- Rolls a child's street skateboard over concrete and asphalt; 200,000 a year.
- Datum: the wheel's middle plane, on the axle line.
- Two 608 bearings, 22 mm outside and 7 wide, their inner faces 5 mm either side of the datum. They must stay put without glue and come out for cleaning.
- Between them sits a steel spacer 11 mm across.
- Inboard, the truck arm's end, 14 mm across, comes to 12.8 mm from the datum.
- Outboard, a 12.7 mm nut starts at 12.8 mm and needs a socket.
- The deck's rail is 21 mm outboard of the datum. At the lean needed for turning, the deck comes to about 34 mm from the axle line.
- Load: 1,500 N on landing; stones and kerb edges.

Landings and kerb edges call for a tough, hard elastomer, and the section is about 18 mm thick from hub to tread. Injected plastic would sink at that thickness, so a weighed charge of urethane rubber cures in a shut mould.

At 52 mm across, the wheel keeps about 8 mm from the deck at the needed lean. It is 33 mm wide with an 18 mm flat tread, and rounded shoulders ride over edges.

The bearing seats are 21.6 mm, 0.4 under the bearings, so the material's own squeeze holds them. A 10 mm web between them locates both outer rings, and its 16 mm bore clears the spacer. Outside the seats the hub opens to 23 mm, which takes the arm's end on one side and a nut socket on the other. Both faces are alike, so the wheel can be turned round when one edge wears.

The part in OpenSCAD (millimetres):

```openscad
// Wheel.

$fn = 96;

WHEEL_D = 52;
WHEEL_FACE_D = 36;
WHEEL_MOUTH_D = 23;
WHEEL_W = 33;
TREAD_W = 18;
WEB_W = 10;
WEB_BORE = 16;
SEAT_GRIP = 0.4;
BEARING_D = 22;
BEARING_W = 7;

seat = (BEARING_D - SEAT_GRIP) / 2;  // for a 608 bearing

// shoulder arc, tangent to the side face and ending at the tread
shoulder_x = (WHEEL_D - WHEEL_FACE_D) / 2;
shoulder_z = (WHEEL_W - TREAD_W) / 2;
shoulder_r = (shoulder_x^2 + shoulder_z^2) / (2 * shoulder_z);
shoulder_end = atan2(shoulder_r - shoulder_z, shoulder_x);
shoulder_steps = 24;

module half_profile() {
    polygon(concat(
        [
            [WEB_BORE / 2, 0],
            [WEB_BORE / 2, WEB_W / 2],
            [seat, WEB_W / 2],
            [seat, WEB_W / 2 + BEARING_W],
            [WHEEL_MOUTH_D / 2, WHEEL_W / 2]
        ],
        [
            for (i = [0 : shoulder_steps])
                let (a = 90 + (shoulder_end - 90) * i / shoulder_steps)
                [WHEEL_FACE_D / 2 + shoulder_r * cos(a),
                 WHEEL_W / 2 - shoulder_r + shoulder_r * sin(a)]
        ],
        [[WHEEL_D / 2, 0]]
    ));
}

module wheel() {
    rotate_extrude()
        union() {
            half_profile();
            mirror([0, 1]) half_profile();
        }
}

wheel();
```
